In a model-car servo the first reduction wheel is driven by a seven-tooth motor pinion of module 0.3, 20 degree pressure angle and +0.55 profile shift, 4.5 mm from the wheel's axis, and turns at up to 14,300 rpm. It must carry 35 mN m into an 11-tooth steel pinion of module 0.3 and +0.4 shift, on the same axis; from that pinion's lower end its teeth are ground down to 3.42 mm diameter for 1.2 mm, and the full teeth above form a shoulder. A larger wheel passes over it 1.7 mm above the same end, the train reverses many times a second in grease, and 2,000 wheels a year are required.

Constant reversing at high speed calls for low inertia, and the load is small: 35 / 3.45 gives 10 N at the teeth. The inward shift leaves each tooth only 0.36 mm thick near its root, and with the load on one tooth, 0.4 mm further out, the bending stress is 10 x 0.4 x 6 / (1.2 x 0.36²), roughly 150 MPa. 7075-T6 aluminium yields at about 500 MPa and withstands some 160 MPa for 500 million reversals, so it carries this, though with little in hand if the full load came at every turn. The wheel is turned, broached and hobbed.

The centre distance sets 23 teeth, shifted inward by 0.55 to suit the pinion, with a tip diameter of 7.14 mm. The 1.2 mm width matches the ground length of the steel pinion and leaves 0.5 mm under the wheel above.

A plain press fit would rely on friction alone at this small diameter. The 3.1 mm bore instead has eleven notches, 0.15 mm deep, one for each ground tooth. Their flanks carry the torque at about 12 MPa. The notches' outer diameter is 3.40 mm, so 0.02 mm of interference on the tooth tips centres the wheel.

The model, in build123d:

```python
"""First wheel."""

import math
from typing import NamedTuple
from build123d import *

PRESSURE_ANGLE = 20
PINION_BACKLASH, WHEEL_BACKLASH = 0.01, 0.02  # taken off the teeth; together they are the play of a mesh


class Gear(NamedTuple):
    module: float
    teeth: int
    shift: float
    tip_d: float
    width: float
    backlash: float = PINION_BACKLASH


class Cluster(NamedTuple):
    """A pinion pressed into its wheel."""
    pinion: Gear
    wheel: Gear
    bore: float  # of the wheel, between its notches
    driven_from: int  # where the wheel meets its driver, in degrees from +x
    hub: float = 0  # the diameter that it stands on, where the ends of the teeth are relieved


WHEEL_1 = Gear(0.3, 23, -0.55, 7.14, 1.2, WHEEL_BACKLASH)
PINION_1 = Gear(0.3, 11, 0.4, 4.1, 2.9)
GEAR_1 = Cluster(PINION_1, WHEEL_1, 3.1, 90)
NOTCH = 0.15  # depth; each tooth of a pinion's turned-down stub stands in a notch of its wheel


def gap_toward(direction, wheel):
    return direction + 180 / wheel.teeth


def tooth_outline(gear):
    """Involute teeth with round roots, the first tooth on +x."""
    alpha = math.radians(PRESSURE_ANGLE)
    pitch_r = gear.module * gear.teeth / 2
    base_r, tip_r = pitch_r * math.cos(alpha), gear.tip_d / 2
    root_r = pitch_r - gear.module * (1.25 - gear.shift)
    foot_r = max(base_r, root_r + gear.module / 5)
    thickness = gear.module * (math.pi / 2 + 2 * gear.shift * math.tan(alpha)) - gear.backlash

    def half_angle(r):
        roll = math.acos(min(base_r / r, 1))
        return thickness / (2 * pitch_r) + math.tan(alpha) - alpha - math.tan(roll) + roll

    def point(r, angle):
        return r * math.cos(angle), r * math.sin(angle)

    radii = [foot_r + (tip_r - foot_r) * f for f in (0, 0.15, 0.4, 0.7, 1)]
    step = 2 * math.pi / gear.teeth
    with BuildSketch() as sketch:
        with BuildLine():
            for middle in (k * step for k in range(gear.teeth)):
                rising = [point(r, middle - half_angle(r)) for r in radii]
                falling = [point(r, middle + half_angle(r)) for r in reversed(radii)]
                Spline(*rising)
                ThreePointArc(rising[-1], point(tip_r, middle), falling[0])
                Spline(*falling)
                ThreePointArc(falling[-1], point(root_r, middle + step / 2), point(foot_r, middle + step - half_angle(foot_r)))
        make_face()
    return sketch.sketch


def notched_bore(gear):
    """A wheel's bore with a notch for each tooth of its pinion."""
    teeth = tooth_outline(gear.pinion)
    with BuildSketch() as sketch:
        add(teeth, rotation=90 - gap_toward(gear.driven_from, gear.wheel))
        Circle(gear.bore / 2 + NOTCH, mode=Mode.INTERSECT)
        Circle(gear.bore / 2)
    return sketch.sketch


gear = GEAR_1

with BuildPart() as wheel:
    extrude(tooth_outline(gear.wheel), gear.wheel.width)
    extrude(notched_bore(gear), gear.wheel.width, mode=Mode.SUBTRACT)

result = wheel.part
```
